This block joins a vertical and a horizontal axis. Datum: vertical screw axis, at the horizontal screw's height; x right, y back, z up. At x 0 stand the vertical screw (y 0), a 10 mm rod (y 12) and a 6 mm rod (y -11). Along y at x 13.5 run the horizontal screw (z 0), a 10 mm rod (z 12) and a 6 mm rod (z -11). Each big rod has two 12 x 10 mm bushes, each small rod one 10 x 10, each screw a 9 x 12 nut. Bush play must be taken up. Caps are 124 mm apart; 3 mm is lost, and travel must reach 70. Read-head brackets take M2 screws on face x -9.5 at (y, z) (12, -6), (12, 4), (5.5, 7), and on face x 23 at (-8, 12), (2, 12), (5, 5.5). The upper horizontal rod's scale is read from above. A 5 N tool hangs up to 140 mm forward. 300 a year.

Long bush spacing steadies the arm, but every millimetre of block costs travel. At 41 mm along both axes, 124 - 3 - 41 leaves 80 mm. The big rods' bushes sit at the outer ends, 31 mm between centres, so the tool loads them with about 5 x 140 / 31 = 23 N each.

It is milled from 6061 aluminium and anodised, each axis's two rod holes bored and reamed in one set-up to keep them parallel. The two sets of 12 mm bores pass with 1.5 mm of metal between them. Nuts and small bushes press down to shoulders.

Four M4 holes take nylon-tipped screws that push each rod to one side. The bracket threads lie clear of the bushes. An 8 x 17 mm window in the top, between two bushes, shows the scale beside an engraved line. The lower front right is cut away, and the horizontal small bush goes in there.

The model, in CadQuery:

```python
"""Cross block."""

import cadquery as cq

PITCH = {2: 0.4, 2.5: 0.45, 3: 0.5, 4: 0.7, 5: 0.8, 6: 1}  # ISO metric coarse
TAP_DRILL = {2: 1.6, 2.5: 2.05, 3: 2.5, 4: 3.3, 5: 4.2, 6: 5}
PLAY = 0.03
TICK = 0.15  # depth of a scale line
NUT_D, NUT_L, PASS_D = 9, 12, 7  # nuts and thin bushes are pressed down to a shoulder
THICK_D = 10
THICK_Y = 12
THIN_D = 6
THIN_Y = -11
THICK_BUSH, THIN_BUSH, BUSH_L = 12, 10, 10
BLOCK = 41
BLOCK_SIDE = 9.5
ML_X = 13.5
BLOCK_END = 20  # from the crossing of the two screws to the rear face and to the underside
BRACKET_HOLES = ((THICK_Y, -5), (THICK_Y, 5), (5.5, 8))
DV_READER_Z = -1
ML_READER_Y = -3
BLOCK_TOP, BLOCK_RIGHT = BLOCK - BLOCK_END, ML_X + BLOCK_SIDE
NOTCH_X, NOTCH_Z, BLOCK_BEVEL, WINDOW_Y, WINDOW_L, WINDOW_W = 7, 4.7, 4, -0.5, 17, 8


def drill(plane, places, d, depth):
    return plane.pushPoints(places).circle(d / 2).extrude(depth)


cross = (
    cq.Workplane("XY", origin=(-BLOCK_SIDE, -BLOCK_TOP, -BLOCK_END))
    .box(BLOCK_SIDE + BLOCK_RIGHT, BLOCK, BLOCK, centered=False)
    .edges(">X and >Z")
    .chamfer(BLOCK_BEVEL)
)
notch = (
    cq.Workplane("XZ", origin=(NOTCH_X + BLOCK / 2, 0, NOTCH_Z - BLOCK / 2))
    .rect(BLOCK, BLOCK)
    .extrude(BLOCK_TOP)
    .edges("|Y")
    .fillet(3.5)
)
window = (  # the rod's scale is read here
    cq.Workplane("XY", origin=(ML_X, WINDOW_Y, BLOCK_TOP))
    .rect(WINDOW_W, WINDOW_L)
    .extrude(-THICK_BUSH / 2)
    .edges("|Z")
    .fillet(2.1)
)
window_index = (
    cq.Workplane("YZ", origin=(ML_X - WINDOW_W, 0, BLOCK_TOP))
    .polyline([(0, -TICK), (2 * TICK, TICK), (-2 * TICK, TICK)])
    .close()
    .extrude(WINDOW_W + BLOCK_SIDE)
)
cross = cross.cut(notch).cut(window).cut(window_index)

# screws and rods: one set down from the top, one set forward from the rear face
top = cq.Workplane("XY", origin=(0, 0, BLOCK_TOP))
rear = cq.Workplane("XZ", origin=(ML_X, BLOCK_END, 0))
for offset, d, depth in ((THICK_Y, THICK_BUSH, BLOCK), (0, NUT_D, NUT_L), (0, PASS_D, BLOCK), (THIN_Y, PASS_D, BLOCK)):
    cross = cross.cut(drill(top, [(0, offset)], d, -depth))
    cross = cross.cut(drill(rear, [(0, offset)], d, depth))
cross = cross.cut(drill(top, [(0, THIN_Y)], THIN_BUSH, -BUSH_L))
cross = cross.cut(drill(cq.Workplane("XZ", origin=(ML_X, 0, 0)), [(0, THIN_Y)], THIN_BUSH, -BUSH_L))

# the two read heads: tapped bracket holes and drag tips, drilled inward from the sides
left = cq.Workplane("YZ", origin=(-BLOCK_SIDE, 0, DV_READER_Z))
right = cq.Workplane("YZ", origin=(BLOCK_RIGHT, ML_READER_Y, 0))
for d, depth in ((2, 3.8), (TAP_DRILL[2], 3.8 + 2 * PITCH[2])):
    cross = cross.cut(drill(left, BRACKET_HOLES, d, depth))
    cross = cross.cut(drill(right, [(z, y) for y, z in BRACKET_HOLES], d, -depth))
for d, y, left_z, right_z in ((THICK_D, THICK_Y, 0, 0), (THIN_D, THIN_Y, 8, 17)):
    depth = BLOCK_SIDE - (d - PLAY) / 2 + 1
    cross = cross.cut(drill(left, [(y, left_z)], 4, depth))
    cross = cross.cut(drill(right, [(right_z, y)], 4, -depth))

result = cross
```
